Design the iron of an outer rotor for a small blower motor.

- It turns round a stator 68 mm across and 40 mm long, with 24 slots. Both irons lie level.
- Run-out and magnetic pull together can move it about 0.18 mm sideways. It must never touch.
- Aluminium is cast through and round it afterwards to form the conductors and a seat for the fan wheel. That seat is turned to 92 mm, and some aluminium must remain under it.
- Two poles, 50 or 60 Hz. At full load it runs at about half of synchronous speed, so the current in the conductors needs limiting.
- Quiet: no locking at start and little slot tone.
- 100,000 a year.

The rotor slips heavily, so its iron sees an alternating field and has to be laminated. I stack 0.5 mm electrical steel, interlocked, 40 mm long.

The bore is 68.7 mm. That gives a gap of 0.35 mm and leaves 0.17 mm at the worst. The outside is 89 mm, so 1.5 mm of cast aluminium remains under the 92 mm seat.

The conductors are 30 round holes of 3 mm at a radius of 36.7 mm. Thin bars have more resistance, which limits the current at high slip. Thirty bars against 24 slots don't all line up at once, so the rotor doesn't lock. Each hole also slants by 15°, one slot pitch of the stator, which evens the torque.

The holes are closed toward the bore by 0.85 mm of steel, more than the sheet is thick. It can be stamped, and the molten aluminium stays out of the air gap.

The part in FreeCAD (millimetres):

```python
"""Rotor core."""

import FreeCAD as App
import Part
from FreeCAD import Vector

STACK = (-19, 21)
STATOR_R = 34
AIR_GAP = 0.35
CORE_R = 44.5
SLOTS = 24
BARS = 30
BAR_D = 3
BAR_R = 36.7
SKEW = 360 / SLOTS

length = STACK[1] - STACK[0]
base = Vector(0, 0, STACK[0])
core = Part.makeCylinder(CORE_R, length, base).cut(
    Part.makeCylinder(STATOR_R + AIR_GAP, length, base)
)

# The bar runs 1 mm past each end of the stack and follows a helix about the axis
start = Vector(0, 0, STACK[0] - 1)
slot = Part.Wire(Part.makeCircle(BAR_D / 2, start + Vector(BAR_R, 0, 0)))
spine = Part.Wire(Part.makeLine(start, start + Vector(0, 0, length + 2)))
helix = Part.makeHelix(length * 360 / SKEW, length + 2, 1)
helix.translate(start)

sweep = Part.BRepOffsetAPI.MakePipeShell(spine)
sweep.setAuxiliarySpine(helix, False, 0)
sweep.add(slot)
sweep.build()
sweep.makeSolid()
bar = sweep.shape()

bars = [bar.rotated(Vector(0, 0, 0), Vector(0, 0, 1), i * 360 / BARS) for i in range(BARS)]
core = core.cut(bars)

result = core
Part.show(result)
```
